- Holds a thin spring blade against the underside of a 25 mm roller in a pasta machine, and backs it over its whole 145 mm.
- Datum: the roller's axis; positions are (behind, below) in mm.
- The blade's flat underside lies 16.8 below the axis, from about 15 to 22.5 behind. Five 2 mm rivets hold it, 19 behind, at 32 pitch about the middle.
- The bar spans two 1.5 mm side plates, 148 mm apart. Each has two slots, 1.5 wide: one 4.2 long at (18.7, 17.4), its back end tilted 3.2° down; one 4.7 long at (26.0, 13.0), rising backward at 62.4°.
- A guard stands 30 behind the axis.
- Load: up to 31 N downward, spread along the blade.
- Near dough; no welding or screws.
- 200,000 a year.

Stiffness decides the section. A flat strip 8.8 mm wide and 1.2 mm thick would sag about 5 mm under 31 N. Turning up a second leg, at about 66°, raises the section's stiffness some fortyfold, allowing for an angle's skew bending, and the sag falls to about 0.13 mm; twist adds to that.

The bar is stainless 430, 1.2 mm thick, pierced, notched and bent in a progressive die with one inside radius of 1.2 mm. Its flat leg carries the five 2.1 mm rivet holes.

Each end has two tabs, one on each leg, 4 mm wide with tapered noses that find the slots. The legs lie 3.2° off the slots' angles. A tab then measures 1.42 mm across a 1.5 mm slot, so it bears on both sides without being forced. Two tabs on different legs also stop the bar from turning. The body is 147.8 mm long, 0.1 mm short of each plate.

The part in FreeCAD (millimetres):

```python
"""Scraper bar."""

import math
import FreeCAD as App
import Part
from FreeCAD import Vector

HALF = 74  # from the middle to the inner face of a plate
PLATE_T = 1.5
STRIP_END = HALF - 0.1
TAB_W, TAB_END, TAB_LEAD = 4, HALF + 2.8, 1
BLADE_T, BLADE_LOW, BAR_T = 0.2, -16.7, 1.2
BAR_LOW = BLADE_LOW - (BLADE_T + BAR_T) / 2
SCRAPER_BAR = [(15.2, BAR_LOW), (24, BAR_LOW), (27.5, -9.7)]
TABS = [(0, 3.5), (1, 4.8)]  # leg of the strip, distance along it
RIVET_HOLE = 2.1
RIVET_AT = 19
RIVET_PITCH = 32
RIVET_COUNT = 5
RIVETS = [RIVET_PITCH * (k - (RIVET_COUNT - 1) / 2) for k in range(RIVET_COUNT)]


def prism(points, direction):
    """The closed outline through the points, extruded."""
    return Part.Face(Part.makePolygon(points + points[:1])).extrude(direction)


def fillet_at(solid, corner, radius):
    """Round the lengthwise edge at a corner of the strip's profile."""
    middle = Vector(*corner, 0)
    edge = min(solid.Edges, key=lambda e: e.CenterOfMass.distanceToPoint(middle))
    return solid.makeFillet(radius, [edge])


def strip_body():
    """The bent strip without its tabs."""
    start, bend, end = SCRAPER_BAR
    angle = math.atan2(end[1] - bend[1], end[0] - bend[0])
    h = BAR_T / 2
    miter = h * math.tan(angle / 2)
    across = (-h * math.sin(angle), h * math.cos(angle))
    inner = (bend[0] - miter, bend[1] + h)
    outer = (bend[0] + miter, bend[1] - h)
    outline = [
        (start[0], start[1] - h),
        outer,
        (end[0] - across[0], end[1] - across[1]),
        (end[0] + across[0], end[1] + across[1]),
        inner,
        (start[0], start[1] + h),
    ]
    body = prism([Vector(x, y, -STRIP_END) for x, y in outline], Vector(0, 0, 2 * STRIP_END))
    body = fillet_at(body, inner, BAR_T)
    return fillet_at(body, outer, 2 * BAR_T)


def tab_planes():
    """Where the strip's end tabs lie."""
    planes = []
    for leg, along in TABS:
        p, q = SCRAPER_BAR[leg], SCRAPER_BAR[leg + 1]
        angle = math.atan2(q[1] - p[1], q[0] - p[0])
        c, s = math.cos(angle), math.sin(angle)
        planes.append((Vector(p[0] + along * c, p[1] + along * s, 0), Vector(c, s, 0), Vector(s, -c, 0)))
    return planes


def tab_outline():
    """A pair of tabs with tapered noses, as (across, along the strip) corners."""
    side = [(TAB_W / 2 - TAB_LEAD, -TAB_END), (TAB_W / 2, -HALF - PLATE_T), (TAB_W / 2, HALF + PLATE_T), (TAB_W / 2 - TAB_LEAD, TAB_END)]
    return side + [(-u, -v) for u, v in side]


# A bent strip that lies between the plates, with its tabs at both ends.
tabs = []
for origin, across, normal in tab_planes():
    base = origin - normal * (BAR_T / 2)
    corners = [base + across * u + Vector(0, 0, v) for u, v in tab_outline()]
    tabs.append(prism(corners, normal * BAR_T))
strip = strip_body().multiFuse(tabs).removeSplitter()

rivet_holes = [
    Part.makeCylinder(RIVET_HOLE / 2, 3 * BAR_T / 2, Vector(RIVET_AT, BAR_LOW, z), Vector(0, way, 0))
    for z in RIVETS
    for way in (-1, 1)
]

result = strip.cut(rivet_holes)
Part.show(result)
```
